The wrist of a hand prosthesis turns by hand and clicks into place every 20°. Sprung balls on the hand's side press down on this part, which stays with the wrist plug. It also guides the release collar.

- Eight 2.5 mm balls on a 39 mm circle, at 60, 80, 100, 120, 240, 260, 280 and 300°, pressing with 12 to 18 N each. They must hold at least 1.5 N m.
- It lies on the plug's 33 mm deck, round a 25 mm spigot. Three slots in the spigot, 5.6 mm wide, start 9.7 mm from the centre at 90, 210 and 330°.
- A 24 mm bush flange sits 1.2 mm above the deck.
- The collar round it is 48.6 mm across inside. Three tracks stand inward from there to 43 mm, and something must run on them. While the hand is locked it has 11.5° of room, at the same three angles.
- Wrist torque reaches about 3 N m. 300 a year.

Everything here lies in one plane, so a flat ring does it: 1.2 mm sheet of 420 stainless, cut by laser, drilled, then hardened against the rolling balls.

Eighteen countersinks of 2 mm and 90° lie on the 39 mm circle, one every 20°, so all eight balls drop in together. On 45° flanks they hold 8 × 12 N × 19.5 mm = 1.9 N m, before friction. A 1 mm pilot runs through each.

Three keys, 5.4 mm wide, reach inward into the plug's slots and stop the ring from turning. They end under the bush's flange, which keeps the ring down without a screw.

Three tabs, 10° wide, reach out to 48 mm and run in the collar's tracks.

Between the hub and the 3.4 mm wide ball track the sheet is cut away to six 3 mm arms, which saves weight.

The model, in CadQuery:

```python
"""Detent ring. The hardened track of the wrist's plungers. Its keys lie in the plug's slots, under the bush's flange; its tabs run in the collar's tracks."""

import math
import cadquery as cq

PLUG_D = 33
TIES = 3
TIE_TURN = 90
SPOKE_W = 5.2
SPOKE_ROOT = 9.9
SPOKE_PLAY = 0.2
PLUG_SPIGOT = 25
PLATE_D = 48
TAB_ARC = 10
DETENT_R, DETENTS, DETENT_D, DETENT_T, DETENT_PILOT = 19.5, 18, 2, 1.2, 1
DETENT_RIM, DETENT_HUB, DETENT_ARMS, DETENT_ARM_W = 3.4, 28.4, 6, 3


def polar(r, degrees):
    return r * math.cos(math.radians(degrees)), r * math.sin(math.radians(degrees))


def spokes(play=0):
    """The ring's keys, grown by the play; the full SPOKE_PLAY gives the plug's slots."""
    key = (
        cq.Workplane("XY")
        .box(10, SPOKE_W + 2 * play, DETENT_T, centered=(False, True, False))
        .edges("|Z")
        .fillet(1.4 + play)
    )
    return cq.Workplane("XY").polarArray(SPOKE_ROOT - play, TIE_TURN, 360, TIES).eachpoint(key)


windows = (
    cq.Workplane("XY")
    .circle(DETENT_R - DETENT_RIM / 2)
    .circle(DETENT_HUB / 2)
    .extrude(DETENT_T)
    .cut(
        cq.Workplane("XY")
        .polarArray(PLUG_D / 2, TIE_TURN + 180 / DETENT_ARMS, 360, DETENT_ARMS)
        .rect(10, DETENT_ARM_W)
        .extrude(DETENT_T)
    )
    .edges("|Z")
    .fillet(1)
)

tab = (
    cq.Workplane("XY")
    .lineTo(*polar(PLATE_D / 2, -TAB_ARC / 2))
    .threePointArc((PLATE_D / 2, 0), polar(PLATE_D / 2, TAB_ARC / 2))
    .close()
    .extrude(DETENT_T)
)

ring = (
    cq.Workplane("XY")
    .circle(DETENT_R + DETENT_RIM / 2)
    .extrude(DETENT_T)
    .union(cq.Workplane("XY").polarArray(0, TIE_TURN, 360, TIES).eachpoint(tab))
    .cut(cq.Workplane("XY").circle(PLUG_SPIGOT / 2 + 0.1).extrude(DETENT_T))
    .union(spokes(SPOKE_PLAY / 2))
    .cut(windows)
    .faces(">Z")
    .workplane(origin=(0, 0, DETENT_T))
    .polarArray(DETENT_R, 0, 360, DETENTS)
    .cskHole(DETENT_PILOT, DETENT_D, 90)
)

result = ring
```
